- Job: stiffens the nose of a small robot's welded steel chassis, and stops a rocking beam that carries the two front casters. One stands on each side.
- Datum: the beam's pivot axis, which runs fore and aft, and the front face of the chassis's front wall.
- Base plate: its top is 32 mm below the axis.
- Pivot plate: 90 mm wide, centred on the axis, from 106 to 116 mm ahead of the wall. It needs support at both edges.
- Beam: flat underside 28 mm above the axis when level, from 27 to 105 mm ahead of the wall. It must stop at 3° each way.
- Load: 11 kN from the beam when one caster carries the whole nose.
- Room: the casters sweep to within 73 mm of the axis, sideways.
- 1,000 a year, indoors.

The rib has to tie wall, base and pivot plate together, and its top edge can be the stop as well. I laser-cut it from 5 mm S355 and weld it against the pivot plate's edge, so it lies 45 to 50 mm from the axis.

The height follows from the 3°. At 50 mm out, the tilted beam's underside is 28/cos 3° − 50·tan 3° = 25.4 mm above the axis. With the 32 mm down to the base plate the rib is 57.4 mm high. No adjusting screw is needed.

The beam meets it over 78 mm. Spread over the 5 mm thickness, 11 kN gives 28 MPa. The first touch is on the outer corner, which will bed in a little.

The foot is 130 mm long and runs past the pivot plate, so nearly the whole edge of the plate can be welded. The front end slopes back by 10 mm to the top.

The model, in CadQuery:

```python
"""Nose rib. Its top edge stops the rocking beam.

x runs forward from the middle of the drive wheels, y up from the floor, z through the thickness.
The wall's front face is at x = 286, the beam's pivot axis at y = 62.
"""

from math import cos, radians, tan
import cadquery as cq

BASE_Z, BASE_T = 25, 5
FLOOR = BASE_Z + BASE_T
WALL_T = 10
WALL_FRONT = 286
RIB_X, RIB_T, PIVOT_LUG_Y = 45, 5, 392
PIVOT_Z = 62
ROCK = 3
CASTER_H = 90

top = PIVOT_Z + (CASTER_H - PIVOT_Z) / cos(radians(ROCK)) - (RIB_X + RIB_T) * tan(radians(ROCK))
end = PIVOT_LUG_Y + WALL_T + 4

result = (
    cq.Workplane("XY")
    .polyline([(WALL_FRONT, FLOOR), (end + 10, FLOOR), (end, top), (WALL_FRONT, top)])
    .close()
    .extrude(RIB_T)
)
```
